Please design a benchtop heat sealer's back panel, which carries its mains inlet and fan. Take x from the middle and z from the bench, in mm.

- Frame: two flat flanges with M3 threads at x ±71, z 55, 175 and 295.
- Side covers: inner faces at x ±83.6, turning in below the panel at z 19 with a 3 mm inside radius.
- Edge strips fill the upper corners: x 71 to 76 above z 358, x 76 to 79 above z 333, and beyond x 82 above z 347.
- C14 inlet: body 27 × 47 at z 150, screws at x ±20, fitted from outside.
- Fan: 57 bore at z 290, holes on a 50 square, blowing out. A 12 mm test finger must stay out.
- Top cover: its lip needs M3 threads at x ±45, z 352.
- Inlet's earth wire: M4 ring at x −45 (left, seen from the front), z 100.

It is wiped with 70% ethanol. Yearly need: 1,000.

Everything this panel meets lies in one plane, so it is a flat sheet without a bend: 1.52 mm steel, laser cut and powder coated. Steel also gives the inlet's earth wire a metal part to bond to, through a 4 mm hole for a clinched stud.

The outline is 166.6 × 338.5 mm, which leaves 0.3 mm to each side cover. The lower corners are cut off by 6 mm to clear the covers' bends. The upper corners are stepped round the edge strips with about 0.5 mm of gap.

Seven slots let the fan's air out. They are 4 mm high, too narrow for the 12 mm finger, and 38 to 56 mm long, roughly following the round bore. Together they open about 336 × 4 = 1,300 mm².

The inlet cut-out is 28 × 48 mm, 0.5 mm clear all round. The top cover's screws go into M3 clinch nuts, since the panel's inside is out of reach once it is fitted. The inlet's screws use the same nuts. Frame and fan screws pass through 3.4 mm holes.

CAD program (FreeCAD, mm):

```python
"""Rear panel."""

import FreeCAD as App
import Part
from FreeCAD import Vector

HEIGHT = 362
CORNER_X = 76
STRIP_Z = 347
COVER_X = 84.5
T_PANEL = 1.52
T_COVER = 0.91
BASE_Z = 19
FRAME_X = 79
REAR_SCREW_X, REAR_SCREW_ZS, TOP_SCREWS = 71, (55, 175, 295), [(-45, 352), (45, 352)]
REAR_STUD = (-45, 100)
INLET_AT, INLET_CUT, INLET_HOLES, FAN_AT, FAN_HOLES = (0, 150), (28, 48), 40, (0, 290), 50
INLET_SCREWS = [(INLET_AT[0] + s * INLET_HOLES / 2, INLET_AT[1]) for s in (1, -1)]
FAN_SCREWS = [(FAN_AT[0] + i * FAN_HOLES / 2, FAN_AT[1] + j * FAN_HOLES / 2) for i in (1, -1) for j in (1, -1)]
REAR_SCREWS = [(s * REAR_SCREW_X, z) for s in (1, -1) for z in REAR_SCREW_ZS]
CLEAR = {3: 3.4, 4: 4.5, 5: 5.5}
CLINCH_HOLE = {3: 4.2, 4: 5.4}
REAR = Vector(0, 1, 0)
FORE = Vector(0, -1, 0)


def holes(points, way, d, depth):
    """Holes in a face that looks along way."""
    return [Part.makeCylinder(d / 2, depth, Vector(*p), -way) for p in points]


def slot(x, z, length, width):
    """A slot through the panel, length overall."""
    r = width / 2
    a = length / 2 - r
    wire = Part.Wire([
        Part.LineSegment(Vector(x - a, 0, z - r), Vector(x + a, 0, z - r)).toShape(),
        Part.Arc(Vector(x + a, 0, z - r), Vector(x + a + r, 0, z), Vector(x + a, 0, z + r)).toShape(),
        Part.LineSegment(Vector(x + a, 0, z + r), Vector(x - a, 0, z + r)).toShape(),
        Part.Arc(Vector(x - a, 0, z + r), Vector(x - a - r, 0, z), Vector(x - a, 0, z - r)).toShape(),
    ])
    return Part.Face(wire).extrude(REAR * T_PANEL)


edge = COVER_X - T_COVER - 0.3
right = [(edge - 6, BASE_Z), (edge, BASE_Z + 6), (edge, STRIP_Z - 0.5), (FRAME_X + 0.5, STRIP_Z - 0.5), (FRAME_X + 0.5, 332.5), (CORNER_X - 0.5, 332.5), (CORNER_X - 0.5, HEIGHT - 4.5)]
outline = [Vector(x, 0, z) for x, z in right + [(-x, z) for x, z in right[::-1]]]
panel = Part.Face(Part.makePolygon(outline + [outline[0]])).extrude(REAR * T_PANEL)

inlet = Part.makeBox(INLET_CUT[0], T_PANEL, INLET_CUT[1], Vector(INLET_AT[0] - INLET_CUT[0] / 2, 0, INLET_AT[1] - INLET_CUT[1] / 2))
inlet = inlet.makeFillet(1, [e for e in inlet.Edges if abs(e.Length - T_PANEL) < 1e-6])

cuts = [inlet]
for row in range(-3, 4):
    cuts.append(slot(FAN_AT[0], FAN_AT[1] + 7 * row, 56 - 2 * row * row, 4))
cuts += holes([(x, 0, z) for x, z in REAR_SCREWS + FAN_SCREWS], FORE, CLEAR[3], T_PANEL)
cuts += holes([(x, 0, z) for x, z in TOP_SCREWS + INLET_SCREWS], FORE, CLINCH_HOLE[3], T_PANEL)
cuts += holes([(REAR_STUD[0], 0, REAR_STUD[1])], FORE, 4, T_PANEL)

result = panel.cut(cuts)
Part.show(result)
```
